This cover closes the top of a spraying cart's hood against drips; 60 are made a year. Two Ø25 tubes, axes at 136.5 mm either side of the middle, rise at 35° for 422 mm from a knee, bend at 100 mm radius and run level for 597 mm, each to a 25 mm square post. The hood's rear panel is screwed to the posts' far faces, and a cross tube joins the posts above the hood. Seats lie 7.5 mm above their axes. Up the slope from the knee, M4 screws sit at 140 and 290 mm (106 mm off the middle) and at 340 mm (middle), and four 2.9 mm hinge screws at 328 and 342 mm (83 mm off). On the level, M4 screws sit 77 and 557 mm past the corner, 100 mm off the middle. A control box, 190 mm wide there, stands through the slope up to 316 mm.

One sheet over slope and crown leaves no joint for drips above the machinery. I use 1.5 mm 304, laser-cut flat with its holes and then rolled once through 35°. The inside radius is 107.5 mm: the tubes' 100 plus the seats' 7.5, so the sheet follows the tubes evenly.

It is 230 mm wide and stays between the tubes. The slots of about 10 mm that remain at its sides let some drips past.

The control box gets a 194 mm wide opening that runs out at the lower edge, so the box has nearly 2 mm a side. Its upper end is at 319 mm, with 10 mm corners. Strips 18 mm wide remain beside it and carry the four box screws.

The rolled length is the least exact size. The holes on the level are therefore 5.5 mm for M4, the M4 holes on the slope 4.5 mm, and the sheet stops 2 mm short of the posts' near faces.

Between the sheet's end and the rear panel the sheet leaves the top open for 27 mm over the whole width. The rear panel doesn't cover this slot yet, so drips fall in there. A longer sheet would catch on the cross tube when the hood is lowered into place. I therefore ask the rear panel's designer for a flange at its top, 240 mm wide, which leaves 4 mm to each post. It is turned 35 mm forward from the posts' far faces and so laps the sheet's end by 8 mm. Its underside lies 10 mm above the tubes' axes, 1 mm clear of the sheet. The rear panel then goes on after the hood, from behind and under the cross tube, and comes off before the hood is lifted.

CAD program (build123d, mm):

```python
"""Cowl. The origin lies at the hoops' knee, y up the slope."""

import math
from build123d import *

SIDES = (-1, 1)
CUT = Mode.SUBTRACT
CLEAR = {3: 3.4, 4: 4.5, 5: 5.5, 6: 6.6, 8: 9, 10: 11}
TUBE = 25
FRONT_Y, REAR_Y = -95, 860  # the near faces of the front and rear posts
HOOP_Y, KNEE_Z, HOOD_Z, SLOPE_ANGLE, HOOP_R = FRONT_Y + TUBE / 2, 1068, 1310, 35, 100
SLOPE_L = (HOOD_Z - KNEE_Z) / math.sin(math.radians(SLOPE_ANGLE))
CROWN_Y = HOOP_Y + SLOPE_L * math.cos(math.radians(SLOPE_ANGLE))
COWL_W, COWL_N, COWL_S = 230, 7.5, 50
COWL_T = 1.5
COWL_GAP = 2
TAB_S, COWL_SCREW_S = (140, 290), 340
TAB_X = 97
HANGER_X = 106
COWL_BAR_Y = (340, 820)
COWL_SCREW_X = 100
CASE_S = (18, 318)
CASE_R = 10
FLANGE_S = (22, 80, 215, 314)
HANGERS, FLANGE_BOLTS = ([(side * HANGER_X, s) for side in SIDES for s in row] for row in (TAB_S, FLANGE_S))
PIVOT = (335, 34)
ARM_X = 72
ARM_W = 8
BLOCK_W = 12
BLOCK_PITCH = 14
BLOCK_X = ARM_X + ARM_W / 2 + 0.8 + BLOCK_W / 2
BLOCK_SCREWS = [(side * BLOCK_X, PIVOT[0] + way * BLOCK_PITCH / 2) for side in SIDES for way in SIDES]


def bent_strip(points, thickness, radius):
    """The edge of a sheet whose middle runs through the points; radius is the inside of its bends."""
    with BuildSketch() as edge:
        with BuildLine():
            FilletPolyline(*points, radius=radius + thickness / 2)
        trace(line_width=thickness)
    return edge.sketch


middle, half = COWL_N + COWL_T / 2, math.radians(SLOPE_ANGLE / 2)
level = Pos(0, SLOPE_L, 0) * Rot(-SLOPE_ANGLE, 0, 0)
end = (level * Pos(0, REAR_Y - COWL_GAP - CROWN_Y, middle)).position
with BuildPart() as part:
    extrude(Plane.YZ * bent_strip([(COWL_S, middle), (SLOPE_L + middle * math.tan(half), middle), (end.Y, end.Z)], COWL_T, HOOP_R + COWL_N), COWL_W / 2, both=True)
    with BuildSketch():
        with Locations((0, CASE_S[1] + 1)):
            RectangleRounded(2 * TAB_X, CASE_S[1], CASE_R, align=(Align.CENTER, Align.MAX))
        with Locations(*HANGERS, (0, COWL_SCREW_S)):
            Circle(CLEAR[4] / 2)
        with Locations(*BLOCK_SCREWS):
            Circle(CLEAR[3] / 2)
    extrude(amount=2 * COWL_N, mode=CUT)
    for side in SIDES:
        for y in COWL_BAR_Y:
            with Locations(level * Pos(side * COWL_SCREW_X, y - CROWN_Y, middle)):
                Cylinder(CLEAR[5] / 2, 2 * COWL_T, mode=CUT)

result = part.part
```
